Three wire wheels of a wire EDM stand in front of a steel plate, each on a post of its own. 150 posts are needed a year.

Datum: the plane in which the wire runs.

1. The plate's face is 116 mm behind it. The plate is 15.9 mm thick and can be drilled.
2. The wheel's hub is 16 mm wide, with end faces 16 mm in diameter, is centred on the datum, and turns on an 8 mm shoulder screw with an M6 thread 10 mm long.
3. The wire pulls up to 12 N and turns by up to 107°, so the wheel takes 19 N. It should not give by more than 0.05 mm.
4. At two of the three places a moving weight passes with its side 11 mm from the post's axis. At one of these a rubber buffer also stands on the plate's face, with its side 9.6 mm from the axis.
5. Some fluid spray reaches the posts.

The post fills the gap from the hub's rear face to the plate: 116 - 8 = 108 mm. The buffer limits its radius to less than 9.6 mm. I take 16 mm diameter, which leaves 1.6 mm clear there and 3 mm beside the passing weight, and gives the hub a full seat.

At the wheel's middle the post bends by 19 x 116³ / (3 x 210,000 x 3217) = 0.015 mm, well inside the limit. Plain S235 is stiff enough, and zinc plating covers the spray.

The part is turned from bar, faced square at both ends and chamfered 0.5 mm. Each end has an M6 thread on the axis, one for the shoulder screw and one for a screw through the plate. With no side holes it needs no second machine and fits at any angle.

The model, in OpenSCAD:

```openscad
// Standoff.

$fn = 96;

HUB_W = 16;
TENSION_PLATE_T = 15.88;
WEIGHT = [38, 80, 80];
RAIL_15_TOP = 28;
TENSION_FACE = HUB_W / 2 + WEIGHT[1] + RAIL_15_TOP;

STANDOFF_D = 16;
LEAD_IN = 0.5;

// M6 threads
THREAD_D = 6;
PITCH = 1;
AXLE_STUD_LENGTH = 10;
STANDOFF_SCREW_LENGTH = 30;

eps = 0.01;

// A shaft along z, with both ends chamfered.
module shaft(d, length, lead_in = 0.5) {
    r = d / 2;
    rotate_extrude()
        polygon([
            [0, 0], [r - lead_in, 0], [r, lead_in],
            [r, length - lead_in], [r - lead_in, length], [0, length]
        ]);
}

// A thread's hole up from z = 0, with room for the lead of the tap.
module tap(d, depth, pitch) {
    translate([0, 0, -eps])
        cylinder(d = d, h = depth + 3.5 * pitch + eps);
}

module standoff() {
    difference() {
        translate([0, HUB_W / 2, 0])
            rotate([-90, 0, 0])
                shaft(STANDOFF_D, TENSION_FACE - HUB_W / 2, LEAD_IN);

        // Shoulder screw
        translate([0, HUB_W / 2, 0])
            rotate([-90, 0, 0])
                tap(THREAD_D, AXLE_STUD_LENGTH, PITCH);

        // Standoff screw, which passes the tension plate before its thread
        translate([0, TENSION_FACE, 0])
            rotate([90, 0, 0])
                tap(THREAD_D, STANDOFF_SCREW_LENGTH - TENSION_PLATE_T, PITCH);
    }
}

standoff();
```
